This deck closes a small indoor rover and carries the user's equipment. Datum: the middle of its underside, x across, y lengthwise, nose toward -y.

- Rests on eight posts at x = ±63, y = ±7.5 and ±77.5 mm. Each has an M3 stud 5 mm long and takes a nut 2.4 mm thick.
- Holds the top of an upright camera plate, 3 mm thick. Its two tabs are 10 mm wide, at x = ±13, y = -97.8 mm, and rise 2.6 mm above the datum.
- Offers places near all four corners for added sensor plates, 3 mm thick, that face partly sideways.
- Carries 5 N anywhere.
- The rover may be 230 mm long and 220 mm wide.
- Dry rooms; 500 a year.

At 500 a year a flat sheet cut by laser needs no tool, so the deck is 3 mm acrylic. With a 2.4 mm nut that makes 5.4 mm, and the 5 mm stud ends just inside the nut.

5 N midway between posts 126 mm apart gives 158 N mm. In a strip 40 mm wide that is 2.6 MPa, which is low for acrylic.

The deck is 140 mm wide, leaving 5.3 mm of material outside the 3.4 mm post holes. It is 207 mm long over a 45 mm flat nose. From there the edges sweep back at 11 degrees, and a 15 x 3.4 mm sensor slot lies along each swept edge.

The camera slots are 10.4 x 3.4 mm, 0.2 mm clear all round, with 4 mm left to the edge. They repeat at the tail, so the deck fits either way round. Four more 3.4 mm holes lie at x = ±63, y = ±61.5.

CAD program (build123d, mm):

```python
"""Top deck."""

import math
from build123d import *

AXLE_PITCH = 70
SIDES = (1, -1)
SHEET = 3
DECK_W, DECK_L, NOSE_L, NOSE_W, DECK_R = 140, 188, 207, 45, 1
SWEEP = math.degrees(math.atan2(NOSE_L - DECK_L, DECK_W - NOSE_W))
SLOT_W = SHEET + 0.4
TAB_W, TAB_X, TAB_Y, TAB_PLAY = 10, 13, 97.8, 0.2
SIDE_SLOT_L, SIDE_SLOT_X, SIDE_SLOT_Y = 15, 45, 93  # for the optional sensor plates
M3_HOLE = 3.4
POST_X = 63
BOLT_Y = 7.5
SPARE_Y = 61.5
POSTS = [(s * POST_X, y) for s in SIDES for y in (-AXLE_PITCH - BOLT_Y, -BOLT_Y, BOLT_Y, AXLE_PITCH + BOLT_Y)]


def deck_outline():
    """The outline, and four slots at each end."""
    with BuildSketch() as plan:
        half = [(NOSE_W / 2, -NOSE_L / 2), (DECK_W / 2, -DECK_L / 2), (DECK_W / 2, DECK_L / 2), (NOSE_W / 2, NOSE_L / 2)]
        Polygon(*half, *[(-x, -y) for x, y in half], align=None)
        fillet(plan.vertices(), DECK_R)
        with GridLocations(2 * TAB_X, 2 * TAB_Y, 2, 2):
            Rectangle(TAB_W + 2 * TAB_PLAY, SLOT_W, mode=Mode.SUBTRACT)
        with Locations(*[Location((s * SIDE_SLOT_X, e * SIDE_SLOT_Y), -s * e * SWEEP) for s in SIDES for e in SIDES]):
            Rectangle(SIDE_SLOT_L, SLOT_W, mode=Mode.SUBTRACT)
    return plan.sketch


with BuildPart() as deck:
    extrude(deck_outline(), SHEET)
    with Locations(*POSTS):
        Hole(M3_HOLE / 2)
    with GridLocations(2 * POST_X, 2 * SPARE_Y, 2, 2):
        Hole(M3_HOLE / 2)

result = deck.part
```
